The rear end of a small hand-turned crank needs a journal. It is fixed to the crank's last disc and runs in the end wall. Datum: the disc's back face.

What it meets:
- Disc: 2.2 mm thick, with a 4.9 mm through hole whose mouth is countersunk to 5.5 mm at the back. Three 3.5 mm holes go through it round that one, on a 10 mm circle.
- End wall: 3 mm thick, from 1.1 to 4.1 mm behind the datum, with a reamed 7.5 mm hole; it goes on last, from behind.
- Past the disc, a rod crosses the axis 11.3 mm in front of the datum.

It carries 5 N radially and no torque, at hand speed, up to 120 rpm. One engine uses one, and 20 engines are built a year.

A load of 5 N, 2.6 mm from the disc, bends the thin end with 13 N mm, or 13 / 10.2 = 1.3 MPa. Even across its layers PLA takes some 25 MPa, so the shaft can be printed upright, which gives a round journal.

The journal is 7.2 mm, with 0.3 mm of play for a printed surface. It is 4.1 mm long and ends flush with the wall's outer face. The other end is 4.7 mm and leaves 0.2 mm in the disc's hole for glue. The step between them bears on the disc outside its countersink, on a ring up to 0.85 mm wide, and squares the shaft up while the glue sets.

The thin end stands 6.8 mm past the disc, 2.3 mm short of the rod. The tips of both ends are chamfered.

The model, in CadQuery:

```python
"""Tail shaft. The rear journal, from Z = 0 to the shoulder that stops on the rear disc; its thin end stands in past the disc."""

import cadquery as cq

PITCH = 26
PAIRS = 4
TAIL_HOLE, TAIL_PLAY = 7.5, 0.3  # the rear bearing, for a printed journal
END_FLOAT = 0.4  # of the whole crank, set at the front wall
LEAD_IN = 0.3
WALL_T = 3
WALL_OVERHANG = 17  # the front wall's outer face, beyond the first bore's axis
REAR_RELIEF = 0.6  # the rear wall stands further off, so that the front one alone locates the crank
RIB_LOW_T = 0.5
PAD_T = 0.3  # height of the thrust face on the front wall's ribs, where the crank's front disc runs
DISC_T = 2.2
SHAFT_END_D, TAIL_PROUD = 4.7, 6.8  # the thin end's diameter, and how far it stands past the disc
BORE_Y = [(k - (PAIRS - 1) / 2) * PITCH for k in range(PAIRS)]
WALL_OUTER = BORE_Y[-1] + WALL_OVERHANG
REAR_FACE = WALL_OUTER + REAR_RELIEF
WALL_INNER = WALL_OUTER - WALL_T
RIB_FACE = WALL_INNER - RIB_LOW_T
FRONT_DISC_BACK = RIB_FACE - PAD_T - END_FLOAT / 2
REAR_DISC_BACK = FRONT_DISC_BACK + RIB_LOW_T
TAIL_D = TAIL_HOLE - TAIL_PLAY
TAIL_JOURNAL_L = REAR_FACE - REAR_DISC_BACK
TAIL_L = TAIL_JOURNAL_L + DISC_T + TAIL_PROUD

result = (
    cq.Workplane("XY")
    .circle(TAIL_D / 2)
    .extrude(TAIL_JOURNAL_L)
    .faces(">Z")
    .workplane()
    .circle(SHAFT_END_D / 2)
    .extrude(TAIL_L - TAIL_JOURNAL_L)
    .faces("<Z or >Z")
    .edges()
    .chamfer(LEAD_IN)
)
```
